This gear stands still on top of a round boss while an arm carries a pinion round it. Zero is the boss's top face.

- Boss: bore 28 mm; a bush flange lies 25 mm down. An M8 set screw comes in from one side, 17 mm down, and must stop the gear turning.
- Shaft: 14.96 mm, turning freely through the middle.
- Pinion: 20 teeth, module 1.25, 20 degrees, from 0 to 18 mm up, on a centre distance of 58.125 mm.
- Arm: its underside runs 17.5 mm up, on a ball thrust bearing 15 × 28 × 9 mm that the gear must carry. The shaft is guided elsewhere.

The worst torque is 10 N m, and the drill presses down with 150 N. There is no cover, so expect grit and oil. We build 100 a year.

The centre distance fixes 73 teeth: 1.25 × (73 + 20) / 2 = 58.125 mm. At 10 N m the tooth force is 10 / 0.0456 = 219 N, about 24 MPa at the tooth root over 17 mm of face, so medium-carbon steel C45 needs no hardening. Each tooth gap is cut 0.06 mm wider than nominal for backlash.

The gear is turned, hobbed, milled for the set screw's flat and blackened. Its hub is 27.96 mm across, far below the tooth roots, so the hob runs out freely. The hub is 24 mm long and stops 1 mm above the bush; the rim therefore seats on the boss.

A flat 12.5 mm from the axis takes the set screw. It runs from 10 mm down to the hub's end, so the screw meets it well inside.

The thrust bearing sits in a pocket 8.5 mm deep, which leaves the arm 0.5 mm clear of the gear. The pocket is 29 mm wide, so the bearing does not fight the bushes that guide the shaft. The 16 mm bore clears the shaft.

The part in CadQuery (millimetres):

```python
"""Fixed gear."""

import math
import cadquery as cq

EDGE = 0.3  # chamfer of turned edges
RUN = 0.04  # play of the hub in the boss, off the hub
MODULE, PRESSURE_ANGLE, BACKLASH = 1.25, 20, 0.06  # backlash of each wheel
GEAR_TEETH = 73
GEAR_W = 17
GEAR_HUB_D, GEAR_HUB_L, GEAR_BORE, GEAR_FLAT = 28, 24, 16, 12.5
GEAR_FLAT_Z = (-GEAR_HUB_L, -10)
THRUST_H = 9
THRUST_POCKET_D = 29
ARM_LIFT = 0.5


def polar(r, angle):
    return r * math.cos(math.radians(angle)), r * math.sin(math.radians(angle))


def tooth_gaps(teeth, width):
    """The gaps of an involute wheel, with a tooth on +x."""
    pitch = MODULE * teeth / 2
    base, root = pitch * math.cos(math.radians(PRESSURE_ANGLE)), pitch - 1.25 * MODULE
    involute = lambda r: math.sqrt(r * r - base * base) / base - math.acos(base / r)
    half = lambda r: math.degrees(math.pi / 2 / teeth + BACKLASH / 2 / pitch - involute(pitch) + involute(r))
    low = max(base, root + 0.3 * MODULE)
    flank = [polar(r, half(r)) for r in (low + (pitch + 1.1 * MODULE - low) * i / 4 for i in range(5))]
    floor = polar(root, 0.55 * half(low))
    opposite = [(x, -y) for x, y in reversed(flank)]
    gap = (
        cq.Workplane("XY")
        .moveTo(*floor)
        .lineTo(*flank[0])
        .spline(flank[1:], includeCurrent=True)
        .lineTo(*opposite[0])
        .spline(opposite[1:], includeCurrent=True)
        .lineTo(floor[0], -floor[1])
        .close()
        .extrude(width)
        .val()
    )
    return (
        cq.Workplane("XY")
        .polarArray(0, 180 / teeth, 360, teeth)
        .eachpoint(lambda loc: gap.moved(loc))
    )


HUB_R = (GEAR_HUB_D - RUN) / 2
TIP_R = MODULE * (GEAR_TEETH + 2) / 2
THRUST_SEAT = GEAR_W + ARM_LIFT - THRUST_H

gear = (
    cq.Workplane("XZ")
    .polyline([
        (HUB_R - EDGE, -GEAR_HUB_L),
        (HUB_R, -GEAR_HUB_L + EDGE),
        (HUB_R, 0),
        (TIP_R - EDGE, 0),
        (TIP_R, EDGE),
        (TIP_R, GEAR_W - EDGE),
        (TIP_R - EDGE, GEAR_W),
        (THRUST_POCKET_D / 2, GEAR_W),
        (THRUST_POCKET_D / 2, THRUST_SEAT),
        (GEAR_BORE / 2, THRUST_SEAT),
        (GEAR_BORE / 2, -GEAR_HUB_L),
    ])
    .close()
    .revolve(360, (0, 0, 0), (0, 1, 0))
    .cut(tooth_gaps(GEAR_TEETH, GEAR_W))
)

# flat for the lock screw
flat = (
    cq.Workplane("XY")
    .box(GEAR_HUB_D, 5, GEAR_FLAT_Z[1] - GEAR_FLAT_Z[0], centered=(True, False, False))
    .translate((0, GEAR_FLAT, GEAR_FLAT_Z[0]))
)

result = gear.cut(flat)
```
